A wrist joint's gear drives the next link through this flange. Put the datum on the seam to that link, z into the joint.

The link ends in a collar with a 66 mm bore, open from z −5 to its end at z 6. The collar is 72 mm outside there, and turns with the flange in the 72.6 mm mouth of the joint's housing, which narrows to 70 mm at z 9. Eight countersunk M3 × 8 screws come in radially at z 0, at 0, 45, 90, 135, 185, 225, 270 and 315°. On the other side the gear's ring has its face at z 8, a 36 mm bore, and takes eight M3 × 20 cap screws on a 44 mm circle, at 22.5° and every 45° on. In the centre go a 21 × 3 shaft seal, open to the gear, and a pressed-in 13 mm wire tube with an 18 mm head.

Torque reaches 36 Nm. A knock on the tool can bend the seam with 84 Nm. Make 12,000 a year.

Screws enter from two directions here, and they set the shape. The flange is a plug that fills the collar from z −4 to 6, with a rim 70 mm across that stops on the collar's end.

The radial threads go 6 mm deep, to radius 27. The gear's screw heads lie in 6 mm counterbores that reach radius 25, and they stand between the radial threads in angle. Their seats at z 2.5 leave 5.5 mm of metal under the heads.

Bending of 84 Nm puts about 2 × 84 / (8 × 0.033) = 640 N on the worst radial screw; torque adds 36 / 0.033 / 8 = 140 N. Short M3 threads in aluminium call for 7075-T6.

It is turned from bar on both sides, then drilled. A 2 mm pilot centres it in the gear. The middle is hollowed to 34 mm, which leaves room for the tube's head and the wires.

The part in CadQuery (millimetres):

```python
"""Small output flange.
The origin is the joint's own: the seam lies at z -50, so the brief's z is this z + 50."""

import cadquery as cq

SLIP = 0.02
LEAD = 0.5
PITCH = 0.5
CLEAR = 3.4
COUNTERBORE = 6
out = 50
screws = 8
gear_r, ring_circle, pitch_r = 35, 22, 18
gear_z, brim = -42, 2
nose_seal_r, seal_w = 10.5, 3
tube = 6
pilot_z = gear_z + brim
nose_z = pilot_z - seal_w
ring_seat_z = gear_z - 5.5
tube_seat = tube + 0.5
COLLAR_BORE = 33
COLLAR_END = 6
PLUG_END = 4
SEAM_ANGLES = [0, 45, 90, 135, 185, 225, 270, 315]  # one odd screw clocks it
recess_z = -out + 1

end, stop, plug = -out - PLUG_END, -out + COLLAR_END, COLLAR_BORE - SLIP
pilot_r = pitch_r - SLIP

# The half section (r, z)
profile = [
    (17, end + 1), (17 + 1, end),
    (plug - LEAD, end), (plug, end + LEAD),
    (plug, stop), (gear_r, stop),
    (gear_r, gear_z - LEAD), (gear_r - LEAD, gear_z),
    (pilot_r, gear_z),
    (pilot_r, pilot_z - LEAD), (pilot_r - LEAD, pilot_z),
    (nose_seal_r + LEAD, pilot_z), (nose_seal_r, pilot_z - LEAD),
    (nose_seal_r, nose_z),
    (tube_seat + 0.3, nose_z), (tube_seat, nose_z - 0.3),
    (tube_seat, recess_z + 0.3), (tube_seat + 0.3, recess_z),
    (17, recess_z),
]
part = cq.Workplane("XZ").polyline(profile).close().revolve(360, (0, 0, 0), (0, 1, 0))

# Ring screws, with their heads sunk from below
seats = cq.Workplane("XY", origin=(0, 0, ring_seat_z)).polarArray(ring_circle, 180 / screws, 360, screws)
part = part.cut(seats.circle(COUNTERBORE / 2).extrude(-10))
part = part.cut(seats.circle(CLEAR / 2).extrude(10))

# Blind threads round the plug; the core hole goes three pitches further
barrel = cq.Workplane("YZ", origin=(COLLAR_BORE, 0, -out))
tapped = barrel.circle(3 / 2).extrude(-6).union(
    cq.Workplane("YZ", origin=(COLLAR_BORE, 0, -out)).circle((3 - PITCH) / 2).extrude(-(6 + 3 * PITCH))
)
for angle in SEAM_ANGLES:
    part = part.cut(tapped.rotate((0, 0, 0), (0, 0, 1), angle))

result = part
```
